The wheels at each end of the robot throw mud at the hull and at the electronics above. We need a guard over one such pair, usable at either end; 4 a year.

Datum: ground under the robot's middle, x toward this pair of wheels, y across, z up. The tyres are 190 in diameter and 45 wide, centred at x = 131, y = ±188, z = 95. The hull's sides are at y = ±155 and its end wall at x = 210. M4 threads sit in the sides at x = 85 and 185, z = 222. Two hanging posts end at z = 209.6 with M6 threads, at x = 185, y = ±197.5. The deck above is 430 wide, with its underside at z = 239.6.

Controls up to 20 across stand on one end wall at z = 220 and z = 150, and must stay reachable. The hull is welded, so expect positions to vary by half a millimetre.

One U-shaped sheet covers both wheels and slides on round the hull's end. The wheels must be off for this, because the tongues hang 12 mm below the tyres' tops. It is 2.28 mm 5052, laser cut, bent and powder coated.

The flat lies 17 mm over the tyres and is 430 mm wide, the same as the deck. Across the end wall only 9.5 mm of flat remains, between the controls' two levels. An apron bent down 30° along that edge turns the strip into an angle and stiffens it, besides catching spray. At the other end, two 44 mm tongues bend down 40° behind the tyres.

Tabs 24 mm high are bent up against the hull, so the screw heads stay above the sheet and away from the tread. Their holes are 5.5 mm for M4 screws and the post holes 8 mm for M6, which takes up the weld's scatter, except in the hull's width. Tabs 310 mm apart, exactly as wide as the hull, would jam on the paint and on a side half a millimetre out. So each tab stands 0.7 mm off the hull (0.5 for the weld and 0.2 for the two coats), which puts them 311.4 mm apart; the screws then draw them in. The posts carry the outer corners.

The model, in FreeCAD:

```python
"""Fender. x and y are measured from the robot's middle; z = 0 is the underside of the flat, 207.3 above the ground."""

import math
import FreeCAD as App
import Part
from FreeCAD import Vector

SHEET = 2.28
DECK_T = 3.42
SHEET_R = 2.5  # inside bend radius
CLEAR = {3: 3.4, 4: 4.5, 5: 5.5, 6: 6.6, 8: 8.5, 16: 17}  # clearance holes by thread
HULL_X = 210
HULL_Y = 155
DECK_Z = 243
DECK_Y = 215
STAY_L = 30
STAY_HOLE = 8
FENDER_Z, FENDER_X0, FENDER_X1 = DECK_Z - DECK_T - STAY_L - SHEET, 55, 220  # a flat sheet as wide as the deck, 17 over the tread
APRON, APRON_ANGLE, APRON_TAPER, TONGUE, TONGUE_ANGLE, FENDER_TAB = 26, 30, 14, 44, 40, 19
FENDER_SCREWS_X, FENDER_SCREW_Z = (85, 185), 222
FENDER_PLAY = 0.7  # between each tab and the hull's side, for the weld's scatter and two coats of paint
RAIL_Y = 197.5
RAIL_BOLTS_X = (-185, -62, 62, 185)


def pair(at, span):
    """Two holes, span apart along y."""
    return [(at[0], at[1] + s * span / 2) for s in (-1, 1)]


def mirrored(half):
    return [*half, *((x, -y) for x, y in reversed(half))]


def pad(points, t):
    corners = [Vector(x, y, 0) for x, y in points]
    return Part.Face(Part.makePolygon(corners + corners[:1])).extrude(Vector(0, 0, t))


def bend(a, b, angle, t, r):
    """Bends sheet at the edge a to b of a flat that lies right of that edge, and returns the bend and the next flat's placement: x along the edge, y outward."""
    start, end, up = Vector(*a, 0), Vector(*b, 0), Vector(0, 0, 1)
    along = (end - start).normalize()
    center = start + up * (t + r if angle > 0 else -r)
    axis = along * math.copysign(1, angle)
    profile = Part.Face(Part.makePolygon([start, end, end + up * t, start + up * t, start]))
    solid = profile.revolve(center, axis, abs(angle))
    turn = App.Rotation(along, angle)
    origin = center + turn.multVec(start - center)
    normal = turn.multVec(up)
    return solid, App.Placement(origin, App.Rotation(along, normal.cross(along), normal, "ZXY"))


def flange(a, b, angle, length, t, r):
    solid, plane = bend(a, b, angle, t, r)
    flat = Part.makeBox(math.dist(a, b), length, t)
    flat.Placement = plane
    return [solid, flat]


gauge, inner, bar = (SHEET, SHEET_R), HULL_Y + FENDER_PLAY + SHEET + SHEET_R, HULL_X + 0.5

sheet = pad(mirrored([(FENDER_X1, DECK_Y), (FENDER_X0, DECK_Y), (FENDER_X0, inner), (bar, inner)]), SHEET)
apron_bend, apron_plane = bend((FENDER_X1, DECK_Y), (FENDER_X1, -DECK_Y), -APRON_ANGLE, *gauge)
apron = pad([(0, 0), (2 * DECK_Y, 0), (2 * DECK_Y - APRON_TAPER, APRON), (APRON_TAPER, APRON)], SHEET)
apron.Placement = apron_plane

parts = [apron_bend, apron]
for s in (-1, 1):
    parts += flange(*[(FENDER_X0, s * (inner + 3)), (FENDER_X0, s * DECK_Y)][::s], -TONGUE_ANGLE, TONGUE, *gauge)
    parts += flange(*[(FENDER_SCREWS_X[1] + 15, s * inner), (FENDER_SCREWS_X[0] - 15, s * inner)][::s], 90, FENDER_TAB, *gauge)
fender = sheet.multiFuse(parts).removeSplitter()

holes = [
    Part.makeCylinder(CLEAR[5] / 2, 2 * inner, Vector(x, -inner, FENDER_SCREW_Z - FENDER_Z), Vector(0, 1, 0))
    for x in FENDER_SCREWS_X
]
holes += [
    Part.makeCylinder(STAY_HOLE / 2, SHEET + 2, Vector(x, y, -1))
    for x, y in pair((RAIL_BOLTS_X[-1], 0), 2 * RAIL_Y)
]

result = fender.cut(holes).removeSplitter()
Part.show(result)
```
